Please draw the hood for a small servo motor that stands upright on a robot's moving platform. It keeps dust and fingers off and has to look tidy, as it's what the customer sees most.

- It stands on the platform's flat top, round an upright ring of 71.3 mm diameter and 8 mm height. The ring has M3 threads at half its height, at 90°, 210° and 330°.
- Motor and reducer are centred in the ring, 55 mm across the corners and 86 mm tall. Two plugs stand out to 30 mm from the axis, up to 49 mm high.
- At 90°, 43 mm up, two 6 mm cables come in through a split rubber grommet for a 20 mm hole in a 2 mm wall. Their plugs, 14 × 9 × 12 mm, must pass that hole one at a time.

It rides through peaks of 5 g, so grams count. 200 a year, and tooling must stay simple.

A light hood with a good surface points to moulded ABS, black right through, so it needs no paint. At 200 a year the mould has to be plain: one cavity, one core, no slides. All side holes are therefore drilled afterwards in a jig.

The can is 76 mm across at the foot and 91 mm high, with a 2 mm wall that suits the grommet. Inside it is 89 mm high, 3 mm more than the motor.

The sides lean in by 1.8°, so the can leaves the core easily. The lean also centres it: at the top of the 8 mm ring the inside measures 71.5 mm against 71.3, while the foot has 0.35 mm of play all round and slips on freely. A 12 mm radius rounds the top edge.

Three 3.4 mm holes, 4 mm up, take M3 screws into the ring. The 20 mm cable hole passes the plugs, which are at most 18.4 mm across their diagonal.

CAD program (FreeCAD, mm):

```python
"""Motor can."""

import math
import FreeCAD as App
import Part
from FreeCAD import Vector

LEGS = (0, 120, 240)
CLEAR = {3: 3.4, 4: 4.5, 5: 5.5, 6: 6.6, 8: 9, 10: 11}
PLATFORM_T = 14
CAN_D, CAN_H, CAN_DRAFT, CAN_EDGE, CAN_WALL = 76, 91, 1.8, 12, 2
CAN_RING_H = 8
CAN_HOLE_D = 20
CAN_HOLE_Z = 50
CAN_HOLE_TURN = 90


def sin(angle):
    return math.sin(math.radians(angle))


def cos(angle):
    return math.cos(math.radians(angle))


def tan(angle):
    return math.tan(math.radians(angle))


def radial(d, z, angle):
    """A point on a diameter and the direction outward from it."""
    outward = Vector(cos(angle), sin(angle), 0)
    return outward * (d / 2) + Vector(0, 0, z), outward


def drill(face, d, depth):
    """A plain hole that enters against the face's outward direction."""
    point, outward = face
    return Part.makeCylinder(d / 2, depth, point, -outward)


def can_body(wall):
    r, h = CAN_D / 2 - wall, CAN_H - wall
    body = Part.makeCone(r, r - h * tan(CAN_DRAFT), h)
    top_edge = [e for e in body.Edges if e.BoundBox.ZMin > h / 2]
    return body.makeFillet(CAN_EDGE - wall, top_edge)


CAN_HOLE_FACE = radial(CAN_D, CAN_HOLE_Z - PLATFORM_T / 2, CAN_HOLE_TURN)
CAN_SCREW_FACES = [radial(CAN_D - CAN_RING_H * tan(CAN_DRAFT) + 0.15, CAN_RING_H / 2, leg + 90) for leg in LEGS]

can = can_body(0).cut(can_body(CAN_WALL))
can = can.cut(drill(CAN_HOLE_FACE, CAN_HOLE_D, 3 * CAN_WALL))
for face in CAN_SCREW_FACES:
    can = can.cut(drill(face, CLEAR[3], 2 * CAN_WALL))

result = can
Part.show(result)
```
